In a hand-pushed display car, each 3 mm steel axle turns in two of these bearing sleeves, one from each side, which also hide the steel where a watch clasp hangs between the car's walls. Measured from the car's middle, a wall with a 6 mm hole stands from 15 to 20 mm, a trim layer with a 6.2 mm hole from 22 to 27 mm, and the wheel's hub begins at 32.25 mm. The layers vary in thickness by 5 %, yet the wheels need a steady end play under 1 mm and must stay clear of the trim; each wheel brings up to 43 N, at 40 mm from the middle. The sleeves go in from inside before the walls are closed, run dry indoors, and number 1,200 a year.

Dry running on steel suits acetal, turned from rod.

The end play must not depend on the layers, so the sleeves meet each other in the middle of the car. Each is 32 mm long, which leaves 0.25 mm to each hub. A shoulder of 8 mm diameter ends 14.9 mm from the middle, 0.1 mm inside the wall, and keeps the sleeve from sliding out.

The 5.9 mm shank passes wall and trim and stands 5 mm beyond, which holds the wheel off the trim.

Only the outer 17 mm of the bore is a bearing, at 3.2 mm. The rest is opened to 3.6 mm, so that the axle runs on the ends that carry the wheels.

Where the shank leaves the wall it bends under 43 × 12 = 516 N·mm on 18.4 mm³, without help from the trim. That is 28 MPa, and acetal yields near 60 MPa.

The model, in build123d:

```python
"""Spacer."""

from math import radians, tan
from build123d import *

well_w = 30
spacer_seat_d = 6
drill_point = 118
spacer_l, spacer_d, spacer_lead = 32, 8, 0.3
spacer_shank_d = spacer_seat_d - 0.1
bearing_d, bearing_l, spacer_relief_d = 3.2, 17, 3.6
spacer_float = 0.2  # of a pair's shoulders between the side plates
shoulder_x = (well_w - spacer_float) / 2


def run(rise, angle):
    """The level length of a slope."""
    return rise / tan(radians(angle))


bore, relief, shank, outside = bearing_d / 2, spacer_relief_d / 2, spacer_shank_d / 2, spacer_d / 2
land = spacer_l - bearing_l
with BuildPart() as spacer:
    with BuildSketch(Plane.XZ) as section:
        Polygon((relief, 0), (outside, 0), (outside, shoulder_x), (shank, shoulder_x), (shank, spacer_l), (bore, spacer_l),
                (bore, land + run(relief - bore, drill_point / 2)), (relief, land), align=None)
        ends = section.vertices().group_by(Axis.Y)
        chamfer(ends[0] + ends[-1], spacer_lead)
    revolve(axis=Axis.Z)

result = spacer.part
```
